Needed: the inner half of a clamp that holds the front wheel's bearing housing on a robot's frame, ten a year.

- The housing sits outside an upright plate 8 thick, with four M6 threads, 10 deep, on a circle of 90 at 45 degrees to the horizontal.
- The upright has a slot for each thread, 6.6 wide, and a central opening 66.3 long and 56.3 high, so that housing and clamp slide together 5 mm fore and aft.
- The wheel hides the housing's outside, so the clamp must be tightened from inside.
- A jack screw pushes on this part's rear edge with up to 1,000 N.
- The wheel carries up to 660 N, 53 outside the upright.
- Sand must not get through the central opening.

A square plate can clamp all four corners, cover the opening and offer the jack screw a straight edge. I cut it by laser from 8 mm 6061, tumble and anodise it.

At 84 mm square it still overlaps the central opening by almost 4 mm when slid 5 mm to either end. The corner radius of 10 runs practically concentric with the bolt holes, so each 6.6 hole keeps a rim of almost 7 all round.

M6 x 25 bolts pass 8 mm of plate and 8 of upright, and leave 9 in the housing's thread. The wheel's load tips the housing with 660 x 53 = 35 N m; over bolts 64 mm apart that adds about 275 N to each of the lower two, little for an M6.

At 8 thick the edge takes nearly the full width of an M6 screw's end.

CAD program (CadQuery, mm):

```python
"""Clamp plate. Its bolts go into the idler's housing from inside, so the track is tensioned with the wheel on."""

import cadquery as cq

CLEAR = {3: 3.4, 4: 4.5, 5: 5.5, 6: 6.6, 8: 9, 10: 10.5, 12: 12.5}  # clearance holes
PLATE = 8
HOUSING_PCD = 90
CLAMP_PLATE = 84

result = (
    cq.Workplane("XY")
    .rect(CLAMP_PLATE, CLAMP_PLATE)
    .extrude(PLATE)
    .edges("|Z")
    .fillet(10)
    .faces(">Z")
    .workplane(origin=(0, 0, PLATE))
    .polarArray(HOUSING_PCD / 2, 45, 360, 4)
    .hole(CLEAR[6])
)
```
